A welding robot's hose bundle is held off the arm by two upright posts, one on the forearm tube, 102 mm across, and one on the upper arm tube, 130 across. Each post needs a base that sits firmly on its tube. Both tubes are thin aluminium, and nothing may be drilled or welded into them.

The post is a steel tube, 32 mm across, welded upright on the base. A bought steel band clamp, 19 mm wide, goes round tube and base beside the post and holds them together. Its middle is 31.5 mm from the post's axis, along the tube.

The bundle pulls with up to 100 N in any direction, 278 mm from the forearm's axis; on the upper arm the lever is shorter. One base should serve both places: 160 a year.

A channel with its legs down rests on two lines and can't rock, whatever the tube's diameter. That lets one piece fit both arms. I saw it from S235 channel, 40 wide, 12 high and 3 thick.

The legs touch the tube 17 mm to either side of its middle. Under the web at least 6 mm stays free above the smaller tube, so the web never rides on the crown.

It is 70 mm long: 22 behind the post's axis and 48 in front, which gives the clamp its place with 6 mm to the post and 7 to the end.

On the forearm, 100 N about 230 mm above the contact is 23 N m. Pulled toward the clamp's side, the base tips over its front end, only 16.5 mm from the clamp, which must then hold 1.4 kN. A pull across the tube adds 28 N m that friction must hold, to be tested. The sawn edges are tumbled smooth, since they lie on aluminium.

The model, in OpenSCAD:

```openscad
// Saddle.

$fn = 96;

post_d = 32;
saddle_w = 40;
saddle_h = 12;
saddle_t = 3;
saddle_length = 70;

eps = 0.01;

module saddle() {
    translate([-post_d / 2 - 6, 0, 0])
        difference() {
            translate([0, -saddle_w / 2, -saddle_h])
                cube([saddle_length, saddle_w, saddle_h]);
            translate([-eps, saddle_t - saddle_w / 2, -saddle_h - eps])
                cube([saddle_length + 2 * eps, saddle_w - 2 * saddle_t, saddle_h - saddle_t + eps]);
        }
}

saddle();
```
